At the top of the battery opening in each side of our vehicle, the space under the roof is exposed. Cover it with the same piece left and right. On the left a latch sits behind it, whose release lever and guard plate must stay accessible. Two per vehicle, 60 a year.

Datum: the opening's top front corner, on the side plate's outer face; dimensions run rearward and up. The opening is 354 mm wide. M8 threads in the side plate are at (−29, 12) and (381, 12). The lever stands 20 mm behind the outer face, from 106 to 116 mm, reaching from −75 up to 25 mm; above 0 mm the side plate hides it. The guard plate spans 150 to 220 mm and −97 to −17 mm. The battery rolls out beneath; its highest point, the leads on top, is at −103 mm.

Fan screws end at −96 mm, the cabinet's rear edge is at 448 mm and its top at 122 mm. There is no load beyond a hand's push.

Nothing but a hand touches this cover, so a flat 3.04 mm sheet of S235 is enough, laser-cut and powder coated. It lies on the side plate's outer face.

It runs from −44 to 396 mm, which leaves 15 mm of sheet beyond each screw centre and stays clear of the fan screws and the cabinet's edge. Two 9 mm holes match the M8 threads. The lower edge hangs 53 mm into the opening and leaves 50 mm above the passing battery's leads. The upper edge is at 80 mm.

A notch from 118 to 230 mm, open at the bottom and rising to −7 mm, frees the guard plate with 10 mm above it. Beside it a slit from 104 to 118 mm leaves 2 mm on each side of the lever and ends 11 mm above its top. Above 0 mm the slit only bares the side plate, and no finger gets round the lever in it, so the hand takes the lever by the 68 mm below the notch's top. The slit is thus needless: leave it out and start the notch at 104 mm, which frees the same 68 mm. Both cuts join into one opening, so they cost only a longer laser path. The outer corners are rounded by 6 and 8 mm.

CAD program (build123d, mm):

```python
"""Header cover. y runs rearward and z up, as in the brief, but its datum lies at y = 472, z = 1310; x = 0 is the middle of the sheet."""

import math
from build123d import *

T3 = 3.04
CLEAR = {3: 3.4, 4: 4.5, 5: 5.5, 6: 6.6, 8: 9, 10: 11, 12: 13.5}  # clearance holes
HEADER_Y, HEADER_Z, HEADER_SCREWS = (428, 868), (1257, 1390), [(443, 1322), (853, 1322)]


def outline(points):
    """A face through corners (u, v) or (u, v, radius)."""
    spots, ends = [Vector(*p[:2]) for p in points], []
    for k, p in enumerate(spots):
        r = points[k][2] if len(points[k]) > 2 else 0
        a, b = (spots[k - 1] - p).normalized(), (spots[(k + 1) % len(spots)] - p).normalized()
        half = math.acos(max(-1, min(1, a.dot(b)))) / 2
        ends.append((p + a * r / math.tan(half), p + (a + b).normalized() * (r / math.sin(half) - r), p + b * r / math.tan(half)) if r else (p,))
    edges = []
    for this, after in zip(ends, ends[1:] + ends[:1]):
        if len(this) == 3:
            edges.append(Edge.make_three_point_arc(*this))
        edges.append(Edge.make_line(this[-1], after[0]))
    face = Face(Wire(edges))
    return face if face.normal_at().Z > 0 else -face


def circles(d, points):
    with Locations(*points):
        Circle(d / 2, mode=Mode.SUBTRACT)


(y0, y1), (z0, z1) = HEADER_Y, HEADER_Z
with BuildPart() as cover:
    with BuildSketch(Plane.YZ):
        add(outline([(y0, z0, 6), (576, z0, 3), (576, 1346, 6), (590, 1346, 6), (590, 1303, 3), (702, 1303, 3), (702, z0, 3), (y1, z0, 6), (y1, z1, 8), (y0, z1, 8)]))
        circles(CLEAR[8], HEADER_SCREWS)
    extrude(amount=T3 / 2, both=True)

result = cover.part
```
